On a telescoping microphone boom, a rod slides and turns in the front end of a thin tube. This part ends the tube, guides the rod and carries its clamping screw. The datum is the tube's front end, forward positive, in mm.

- Tube: steel, 12 bore; the last 12 before its end are turned to 13.7 diameter, behind which it is 14.
- Rod: aluminium, 10 diameter.
- A stop on the rod's tail, 11.6 diameter, must be caught at the datum.
- Thumb screw: M5, at right angles to the rod, 7 ahead of the datum. Its knob's underside is 17 from the rod's axis.
- Behind, the part must stop against a sleeve with a 14.3 bore.
- Load: 2.2 N m from the rod, plus the screw's thrust of about 300 N.
- The tube must not be pierced or dented.
- 200 a year.

The rod should run in line with the tube, so seat and guide are bored in one chucking. Free-cutting steel turns quickly and gives the M5 screw a durable thread.

The rear seat is 13.8 mm by 12 mm, which leaves 0.1 mm on diameter for retaining compound. The bond area is about 520 mm², and the thin tube needs no hole. The bore then steps down to 10.2 mm. That step locates the tube's end and catches the rod's stop.

Ahead of the step the rod has 16 mm of guide. The M5 hole lies near its middle, 9 mm from the front face. With an outside diameter of 20 mm the wall there is 4.9 mm, about six turns of thread, and the knob still clears the surface. Over the tube's seat 3.1 mm of wall remains. The outer ends have 1 mm chamfers, since hands slide along here.

The part in CadQuery (millimetres):

```python
"""Boom collar. Its front face is z = 0 and z runs backward; the tube's front end, the datum, lies at z = 16."""

import cadquery as cq

EDGE, SMALL_EDGE = 0.5, 0.3  # half the chamfer on the outer ends, and the lead-in of the tube's seat
TUBE_SEAT_D = 13.8
TUBE_FRONT_SEAT = 12
COLLAR_D = 20
COLLAR_L = 28
COLLAR_BORE = 10.2
COLLAR_KNOB_AT = 9
COLLAR_STUD = 5

collar = (
    cq.Workplane("XY")
    .circle(COLLAR_D / 2)
    .extrude(COLLAR_L)
    .faces("<Z or >Z")
    .edges()
    .chamfer(2 * EDGE)
)

bore = cq.Workplane("XY").circle(COLLAR_BORE / 2).extrude(COLLAR_L)
seat = (
    cq.Workplane("XY", origin=(0, 0, COLLAR_L - TUBE_FRONT_SEAT))
    .circle(TUBE_SEAT_D / 2)
    .extrude(TUBE_FRONT_SEAT)
)
lead_in = (
    cq.Workplane("XZ")
    .moveTo(0, COLLAR_L - SMALL_EDGE)
    .lineTo(TUBE_SEAT_D / 2, COLLAR_L - SMALL_EDGE)
    .lineTo(TUBE_SEAT_D / 2 + SMALL_EDGE, COLLAR_L)
    .lineTo(0, COLLAR_L)
    .close()
    .revolve(360, (0, 0), (0, 1))
)

# A radial hole from the axis out through the +x side
side_hole = (
    cq.Workplane("YZ", origin=(0, 0, COLLAR_KNOB_AT))
    .circle(COLLAR_STUD / 2)
    .extrude(COLLAR_D / 2)
)

result = collar.cut(bore).cut(seat).cut(lead_in).cut(side_hole)
```
